A survey vehicle that goes from the sea to a lake must shed weight. Two equal pieces of about 0.5 kg each come out for fresh water and go back for salt.

Each sits on top of a 12 mm square rail inside the hull. Datum: the rail's top face, at the middle of one of its three bays. The rail has 4.5 mm holes through it at 45 mm to either side of that point, and is reached with a key from below.

Room above the rail: 20 mm high, under a converter's case. Along the rail 130 mm, and across it 35 mm to either side. The piece should fit any bay of either rail. It is dry there, apart from condensation. 40 a year.

Half a kilogram in a low space calls for steel. I cut the block by laser from 12.7 mm S235 plate, which leaves over 7 mm under the converter.

At 106 × 50 mm it weighs 10.6 × 5.0 × 1.27 × 7.85 = 528 g, or 0.52 kg after the corners and holes. It lies centred on the rail with 25 mm to each side, so it has no left or right hand and fits every bay.

The two M4 threads, 90 mm apart, are in the block itself. An M4×20 screw comes up through the 12 mm rail and has 8 mm of thread, so there are no loose nuts to drop into the hull. The threads are drilled and tapped in a jig, the corners have 5 mm radii, and zinc plating deals with condensation.

The model, in build123d:

```python
"""Ballast block. Sea-water ballast, on a keel rail amidships; it fits at three places on either rail."""

from build123d import *

WEIGHT_PLATE = 12.7
BALLAST_SIZE = (106, 50)
MODULE_SCREWS = (-45, 45)
SINKING = (Align.CENTER, Align.CENTER, Align.MAX)
CUT, FLIP = Mode.SUBTRACT, Rot(180, 0, 0)


def at(places, z, turned=False):
    """Places (x, y) on the level z, looking up, or down if turned."""
    return [Pos(x, y, z) * FLIP if turned else Pos(x, y, z) for x, y in places]


def drill(d, depth):
    """A hole that sinks from each current place."""
    Cylinder(d / 2, depth, align=SINKING, mode=CUT)


TRIM_SCREWS = [(along, 0) for along in MODULE_SCREWS]


def ballast_outline():
    with BuildSketch() as outline:
        RectangleRounded(*BALLAST_SIZE, 5)
    return outline.sketch


with BuildPart() as block:
    extrude(ballast_outline(), WEIGHT_PLATE)
    with Locations(at(TRIM_SCREWS, WEIGHT_PLATE)):
        drill(4, WEIGHT_PLATE)

result = block.part
```
